This cover keeps fingers and loose wires away from the tilt servo on a crawler's deck; it bears no load but a knock. Take the datum on the deck under the tilt axis, at the servo frame's inner face, with u outboard along the axis and v to the rear. Frame and servo fill u 0 to 58.5, v -19 to 39, up to 49 mm high. The frame's top has M4 threads at v 0, u 9.2 and 31.8, and at u 20.5, v ±11.3. Cables rise through a 17 mm grommet at u 52, v 30. A turning 30 mm boss leaves inboard, 26 mm up, and widens to 32 mm at u -11.4. It parts at u -7, and its outer piece is screwed on after the cover. A 3 mm cable slides out below it along the deck. The deck ends at u 70. It is dry, up to 35 °C; 100 a year.

A hollow box at 100 a year is a printing job. I print it in ASA, lying on its top, so that the visible face takes the bed's texture and only the boss's opening needs support.

The box is 80 x 78 mm with 3 mm walls, which gives 74 x 72 inside: room for frame, servo and the grommet with its wires. Its outer side stops 0.5 mm short of the deck's edge.

The top rests on the frame at 49 mm and takes the four screws. The walls end 0.3 mm above the deck, so the frame alone sets the height and the cover can't be strained between two seats.

The opening for the boss is 31.4 mm, 0.7 a side. The 32 mm flange turns 0.9 mm outside the wall and hides that gap. Below it, a notch 5 mm wide and 7 high leaves the sliding cable 1 mm a side. Corners are bevelled by 0.6.

The model, in FreeCAD:

```python
"""Servo housing. An open box over the frame. Its origin is on the deck, under its middle, at u 29.5, v 11.5; x points inboard, against u, and y to the rear."""

import math
import FreeCAD as App
import Part
from FreeCAD import Vector


def on_circle(count, circle, start=0):
    return [(circle / 2 * math.cos(a), circle / 2 * math.sin(a)) for a in (math.radians(start + k * 360 / count) for k in range(count))]


CLEAR = {2: 2.4, 3: 3.4, 4: 4.5}
BODY_L = 508
FRONT_Y = -BODY_L / 2
TILT_Y, TILT_H = FRONT_Y + 83.5, 26
HOUSING_W, HOUSING_L, HOUSING_H, HOUSING_WALL = 80, 78, 52, 3
HOUSING_X, HOUSING_Y = -59.5, FRONT_Y + 95
HOUSING_GAP, NOTCH_W, NOTCH_H = 0.3, 5, 7
DIAMOND_X, HUB_SQUARE = -50.5, 16
DIAMOND = [(DIAMOND_X + x, y) for x, y in on_circle(4, HUB_SQUARE * 2**0.5)]
TILT_HUB_D = 30

housing = Part.makeBox(HOUSING_W, HOUSING_L, HOUSING_H - HOUSING_GAP, Vector(-HOUSING_W / 2, -HOUSING_L / 2, HOUSING_GAP))
# All edges but those of the open underside
edges = [e for e in housing.Edges if e.CenterOfMass.z > HOUSING_GAP + 0.01]
housing = housing.makeChamfer(0.6, edges)

inner_w, inner_l = HOUSING_W - 2 * HOUSING_WALL, HOUSING_L - 2 * HOUSING_WALL
housing = housing.cut(Part.makeBox(inner_w, inner_l, HOUSING_H - HOUSING_WALL, Vector(-inner_w / 2, -inner_l / 2, 0)))

for x, y in DIAMOND:
    housing = housing.cut(Part.makeCylinder(CLEAR[4] / 2, HOUSING_H + 1, Vector(x - HOUSING_X, TILT_Y + y - HOUSING_Y, 0)))

# Hub opening and round-topped notch, in the inboard wall only
tilt_y = TILT_Y - HOUSING_Y
housing = housing.cut(Part.makeCylinder(TILT_HUB_D / 2 + 0.7, HOUSING_W, Vector(0, tilt_y, TILT_H), Vector(1, 0, 0)))

r = NOTCH_W / 2
a = Vector(0, tilt_y - r, 0)
b = Vector(0, tilt_y + r, 0)
c = Vector(0, tilt_y + r, NOTCH_H - r)
d = Vector(0, tilt_y - r, NOTCH_H - r)
notch = Part.Wire([
    Part.LineSegment(a, b).toShape(),
    Part.LineSegment(b, c).toShape(),
    Part.Arc(c, Vector(0, tilt_y, NOTCH_H), d).toShape(),
    Part.LineSegment(d, a).toShape(),
])
housing = housing.cut(Part.Face(notch).extrude(Vector(HOUSING_W, 0, 0)))

result = housing.removeSplitter()
Part.show(result)
```
